- Holds one side of the sheet cover over a generator's signal terminals, away from the round drum behind it. Two a machine, 100 a year.
- Measured from the shaft's axis, square to the cover: the cover's inner face is at 607. The drum's outside radius is 542.
- The two posts stand 109 left and right of the cover's middle, at one height, with their axes parallel.
- The cover is 3 thick, weighs about 0.8 kg and is taken off for wiring. One M6 x 12 screw holds it at each post.
- Sideways room, from the middle: cable glands reach out to 90, and the cover's side begins at 120.
- Indoors; no load beyond the cover.

So far from the middle the drum's surface has fallen back to √(542² − 109²) = 531, which leaves 76 to bridge. It also slopes there by asin(109/542) = 11.6°. The post's foot is sawn to that angle and sits flat for its weld. Across the post the drum curves by only 0.06, so a plain saw cut is close enough.

Each side needs the opposite slope. The same post turned half round on its axis gives it, so one part serves both.

A cover of 0.8 kg hardly loads it, and the screw sets the thickness. Round bar of 16 keeps 5 of steel round an M6 thread. It stands 11 clear of the glands and 3 clear of the cover's side.

The hole is 16 deep for the 9 of screw that passes the cover. S235 bar welds to the drum and taps easily.

The part in OpenSCAD (millimetres):

```openscad
// Cover post. The origin is the middle of its outer end, on the cover's inner face, 607 from the shaft's axis.
// z points out to the cover, x sideways away from the cover's middle.

$fn = 96;
eps = 0.01;

DRUM_R = 542;
BOX_R = 610;
BOX_T = 3;
POST_D = 16;
POST_Y = 109;
POST_HOLE_D = 6;
POST_HOLE_L = 16;
POST_SLOPE = asin(POST_Y / DRUM_R);
POST_L = BOX_R - BOX_T - sqrt(pow(DRUM_R, 2) - pow(POST_Y, 2));

module post() {
    difference() {
        translate([0, 0, -POST_L - POST_D])
            cylinder(d = POST_D, h = POST_L + POST_D);

        // sloped foot
        translate([0, 0, -POST_L])
            rotate([0, POST_SLOPE, 0])
                translate([-POST_D, -POST_D, -2 * POST_D])
                    cube(2 * POST_D);

        // screw hole
        translate([0, 0, -POST_HOLE_L])
            cylinder(d = POST_HOLE_D, h = POST_HOLE_L + eps);
    }
}

post();
```
